We need the seal between a robot's cast base and the plate that carries its sockets. The base has a flat milled face round an opening of 198 × 74 mm with 12 mm corners. The plate is 4 mm steel, 232 × 108 mm, also with 12 mm corners.

From the centre of the opening, six M5 screws stand at 107 mm to either side, at heights of −44, 0 and +44 mm. When they are tight, the plate should sit 0.8 to 0.9 mm off the face. Electronics lie behind it; oil mist and splashed coolant reach it from outside, at 5 to 45 °C. The plate comes off for service. 1,500 a year.

The seal has to fill a gap of 0.8 to 0.9 mm and stand oil. A 1 mm nitrile sheet pressed to 0.85 mm is squeezed by 15%.

It is one closed frame, so there is no joint to leak. The outside follows the plate at 232 × 108 mm and the inside follows the opening at 198 × 74 mm, which leaves a rim 17 mm wide all round. The screw holes are 6 mm, so the rubber does not catch on the M5 threads when the plate is offered up. At least 5 mm of rubber remains between each hole and the opening, and about as much to the outer edge.

With the six end screws alone, the seal would fail along its long sides, where 214 mm would lie between screws. To squeeze nitrile of about 5 MPa stiffness by 15% takes at least 0.75 MPa, which is 25 N per millimetre of length on the two 17 mm rims. That would bow the 4 mm plate by over 1 mm, even if its ends were held rigid, and the squeeze is only 0.15 mm. The middle would stay loose and let coolant in to the electronics. The gasket therefore has four more 6 mm holes, at 36 mm to either side and heights of −45 and +45 mm, for four more M5 screws. The longest span is then 72 mm. The bow goes with the fourth power of the span, so it falls to about 0.02 mm and the rubber stays squeezed all round. 5 mm of rubber still remains beside the opening.

The seal depends on these four screws, so I ask the designers of the plate and the base to add them at the same places: 5.5 mm holes in the plate, and M5 threads 10 mm deep in the base.

The whole shape is flat, with one thickness, so a steel-rule die cuts outline, window and holes in one stroke. A moulded seal would need its own mould and would gain nothing here.

CAD program (build123d, mm):

```python
"""Panel gasket."""

from build123d import *

PANEL_SIZE = (232, 108)
PANEL_RIM = 17
PANEL_SCREWS = [(x, y) for x in (-107, 107) for y in (-44, 0, 44)] + [(x, y) for x in (-36, 36) for y in (-45, 45)]  # the last four keep the plate from bowing off the long sides
GASKET = 1
GASKET_HOLE = 6


def oblong(length, width, radius, x=0, y=0):
    with BuildSketch() as outline, Locations((x, y)):
        if length == width == 2 * radius:
            Circle(radius)
        else:
            RectangleRounded(length, width, radius)
    return outline.sketch


def pierced(outline, *groups):
    """A flat with groups of round holes (diameter, points) or of cut-outs."""
    with BuildSketch() as flat:
        add(outline)
        for group in groups:
            if isinstance(group, tuple):
                with Locations(*group[1]):
                    Circle(group[0] / 2, mode=Mode.SUBTRACT)
            else:
                add(group, mode=Mode.SUBTRACT)
    return flat.sketch


def plate(flat, thick):
    with BuildPart() as piece:
        extrude(flat, thick)
    return piece.part


size = PANEL_SIZE
rim = PANEL_RIM
screws = PANEL_SCREWS

result = plate(pierced(oblong(*size, 12), (GASKET_HOLE, screws), oblong(size[0] - 2 * rim, size[1] - 2 * rim, 12)), GASKET)
```
